Please draw the service door of a steel robot stand. It lies flat on the front wall and is taken off by hand a few times a year.

From the middle of the wall's lower edge, the opening to be covered is 159 × 185 mm, centred at x 12.5, z 127.5. M5 threads wait in the wall at x −81 and 106, z 22 and 233. A bought push-in handle goes in at (0, 130); its body is 66 × 36 mm with R6 corners, and it clips behind sheet.

The room ends at a junction box on the left, x −99, at a post on the right, x 200, and at plates below and above, z 0 and 255. Two cable glands on the box's side reach on to x −91, at z 126 and 162, some 20 mm off the wall. There is no load beyond knocks from feet and trolleys. We build 500 stands a year.

Knocks and hand removal ask for something stiff but simple. A flat 3 mm S235 sheet does this without hinges or folds, and at 1.2 kg one hand holds it.

The door is 215 × 245 mm. Its left edge stops 4 mm short of the junction box, and 5 mm stay free above and below. The box's glands overhang that edge by 4 mm, so it does not lift straight off: once unscrewed, it is slid at least 5 mm to the right, where 80 mm are free, and then lifted. It overlaps the opening by 28 mm at the sides and 30 mm at top and bottom.

The four screw holes are Ø6, which under some 0.1 mm of powder gives the M5 screws 0.4 mm of play all round for the errors of a welded wall. The handle's cut-out is 66.6 × 36.6 mm, 0.6 mm larger each way than its body. At the body's own size, the powder on its edges would make it about 0.2 mm too small for the handle; this way 0.4 mm of play is left under the powder, 0.2 mm on each side.

All contours come from one laser cut. The sheet is then tumbled, so that fingers meet no sharp edge, and powder coated.

The part in CadQuery (millimetres):

```python
"""Door, drawn lying down: x and y are the wall's x and z, and z = 0 is the face against the wall."""

import cadquery as cq

HIGH, TOP, BASE = 280, 15, 10
SHEET = 3
DOOR = (-95, 120)
PULL = (0, 130)
POST_H = HIGH - TOP - BASE
DOOR_SCREWS = [(x, z) for x in (DOOR[0] + 14, DOOR[1] - 14) for z in (22, POST_H - 22)]
PULL_SIZE = (66, 36)
PULL_PLAY = 0.6  # what the cut-out has over the handle's body; powder takes 0.2 of it

pull_cutout = (
    cq.Workplane("XY")
    .center(*PULL)
    .rect(PULL_SIZE[0] + PULL_PLAY, PULL_SIZE[1] + PULL_PLAY)
    .extrude(SHEET)
    .edges("|Z")
    .fillet(6)
)

result = (
    cq.Workplane("XY")
    .center(sum(DOOR) / 2, POST_H / 2)
    .rect(DOOR[1] - DOOR[0], POST_H - 10)
    .extrude(SHEET)
    .edges("|Z")
    .fillet(4)
    .cut(pull_cutout)
    .cut(cq.Workplane("XY").pushPoints(DOOR_SCREWS).circle(3).extrude(SHEET))
)
```
